Drives water through the nozzle of an underwater thruster. Axis z points with the flow, and seen from downstream it turns clockwise to push that way; it also runs in reverse. Four a year.

- Nozzle bore 78 mm, from z = 8 to 35.
- It sits on a motor rotor 33 mm across, which ends at z = 26. Two M3 x 8 screws go 4 mm into that end, 9 mm either side of the axis.
- A 5 mm shaft runs on to z = 30 and must centre it.
- Four 5 mm cooling holes in the rotor's end, on a 24 mm circle at 45 degrees to the screws, must stay open.
- The fixed base ahead is 40 mm across up to z = 4, with a 36 mm lip up to 6.3. Its four arms reach back to z = 12 near the nozzle's wall. A 40 mm tail cone starts at z = 31.5, and its arms at 33.5. It is hollow, with a 35 mm mouth that takes the screws' heads.
- 0.4 N m at 3,000 rpm, peak 0.48; thrust about 35 N.
- Sandy fresh and sea water.

Twisted blades on a cup-shaped hub suit powder printing in PA12: four a year need no mould.

Three blades reach 76 mm, 1 mm short of the nozzle. Their pitch is 75 mm, right-handed. Both faces are curved alike, because the propeller also runs in reverse. They thin from about 3 mm at the hub to about 1.7 mm at the tip. A third of the thrust and torque loads each with about 13 N, and bends its root with some 6 MPa.

The hub is 40 mm across, in line with base and tail cone, and slips over the rotor with 0.2 mm of play. That is too loose to run true, so the end wall has a hole reamed to 5 mm for the shaft. The wall is 4 mm thick, which leaves the screws their 4 mm of thread.

Its front skirt passes outside the base's lip with 0.6 mm of gap, which makes a labyrinth against sand and line. Four 5.4 mm holes keep the cooling water moving.

CAD program (build123d, mm):

```python
"""Right propeller."""

import math
from build123d import *

HUB_R, ARMS, ARM_ANGLE = 20, 4, 45
PRINT_PLAY = 0.2
BASE_BACK = 4
SHAFT_D = 5
ROTOR_R = 16.5
ROTOR_BACK = 26
PROP_SCREW_X = 9
SKIRT_STEP = 7
PROP_R, PROP_PITCH, PROP_BACK, BLADES, BLADE_Z, BLADE_EDGE = 38, 75, 30, 3, 21, 0.9
BLADE_SECTIONS = [(15, 19, 3.4), (23, 27, 2.8), (31, 31, 2.2), (39, 21, 1.6)]  # (radius, chord, thickness)
SKIRT_GAP = 1
FLUSH_R = 12
FLUSH_D = 5
UP = (Align.CENTER, Align.CENTER, Align.MIN)


def outline(corners, plane=Plane.XY):
    """A flat shape through (u, v, corner radius)."""
    with BuildSketch(plane) as shape:
        with BuildLine():
            Polyline(*[c[:2] for c in corners], close=True)
        make_face()
        for u, v, *radius in corners:
            if radius and radius[0]:
                fillet(shape.vertices().sort_by_distance((u, v, 0))[0], radius[0])
    return shape.sketch


def turned(profile):
    """The half section (radius, z) of a turned piece."""
    return outline(profile, Plane.XZ)


hand = 1

with BuildPart() as blade:
    for r, chord, thick in BLADE_SECTIONS:
        with BuildSketch(Plane.YZ.offset(r)):
            with BuildLine(Location((0, BLADE_Z), hand * math.degrees(math.atan(PROP_PITCH / (2 * math.pi * r))))):
                ThreePointArc((-chord / 2, BLADE_EDGE / 2), (0, thick / 2), (chord / 2, BLADE_EDGE / 2))
                Line((chord / 2, BLADE_EDGE / 2), (chord / 2, -BLADE_EDGE / 2))
                ThreePointArc((chord / 2, -BLADE_EDGE / 2), (0, -thick / 2), (-chord / 2, -BLADE_EDGE / 2))
                Line((-chord / 2, -BLADE_EDGE / 2), (-chord / 2, BLADE_EDGE / 2))
            make_face()
    loft()
    Cylinder(PROP_R, PROP_BACK + 5, align=UP, mode=Mode.INTERSECT)
with BuildPart() as prop:  # sintered from powder, then smoothed and balanced on a mandrel
    with Locations((0, 0, BASE_BACK + SKIRT_GAP)):
        Cylinder(HUB_R, PROP_BACK - BASE_BACK - SKIRT_GAP, align=UP)
    with PolarLocations(0, BLADES, 20):
        add(blade.part)
    revolve(turned([(0, 0), (18.6, 0), (18.6, SKIRT_STEP), (ROTOR_R + 0.7, SKIRT_STEP), (ROTOR_R + PRINT_PLAY, SKIRT_STEP + 1),
                    (ROTOR_R + PRINT_PLAY, ROTOR_BACK), (0, ROTOR_BACK)]), Axis.Z, mode=Mode.SUBTRACT)
    with GridLocations(2 * PROP_SCREW_X, 0, 2, 1):
        Hole(3.4 / 2)
    with PolarLocations(FLUSH_R, ARMS, ARM_ANGLE):  # the screws hold these in line with the rotor's
        Hole(FLUSH_D / 2 + PRINT_PLAY)
    Hole(SHAFT_D / 2)  # reamed: it centres the propeller on the shaft's end

result = prop.part
```
